Behind the suction mouth of a floor robot we want a soft lip that stops grit from slipping past before the air lifts it.

Heights from the floor: the robot's base plate lies from 8 to 9.8 mm. It has a slot for the lip, 1.5 mm wide and 62.5 mm long, its middle 3.5 mm behind the mouth, which is 55 mm wide. A screwed-on bar presses down over the slot, its edge at 10.75 mm. The slot's middle has 2.7 mm of room in front.

The robot steers by turning away from anything that holds it back with about 0.8 N, and its normal drag is already 0.35 N. The lip may add nothing to that on a flat floor. The robot may also settle by 0.3 mm as tyres and bearings bed in. Now and then the lip will hit tile edges. 200,000 a year, fitted by hand.

Drag rules this part. A lip that wipes the floor would use up the margin before the robot turns away, so it ends 1 mm above the floor and still clears it by 0.7 mm after settling. So it stops only coarse grit: grains under 1 mm, fine and medium sand among them, will pass under it unless the air has lifted them first.

The section is a T, the same over the whole length, so it is extruded in TPE and cut to 62 mm. That needs only a cheap die, and covers the mouth by 3.5 mm at each end.

The blade is 1.2 mm thick at its root, which fits the slot with 0.3 mm to spare, and thins to 0.8 mm at its tip so that it bends at tile edges. The T's top is 5 mm wide and 1.2 mm thick. It drops in from above and can't fall through. The bar's edge sinks 0.25 mm into it and holds it without glue or holes; the tip may drop as much and still be clear.

The model, in CadQuery:

```python
"""Scraper."""

import cadquery as cq

WALL = 1.8
RIB = 1.2
BASE_Z = 8
FLOOR_Z = BASE_Z + WALL
LIP_T = 1.2
LIP_W = 62
LIP_Z = 1
LIP_FLANGE = 5


def scraper_corners():
    """A T whose blade thins toward the floor."""
    half = [(LIP_T / 2 - 0.2, LIP_Z), (LIP_T / 2, FLOOR_Z), (LIP_FLANGE / 2, FLOOR_Z), (LIP_FLANGE / 2, FLOOR_Z + RIB)]
    return half + [(-x, z) for x, z in half[::-1]]


result = cq.Workplane("XZ").polyline(scraper_corners()).close().extrude(LIP_W / 2, both=True)
```
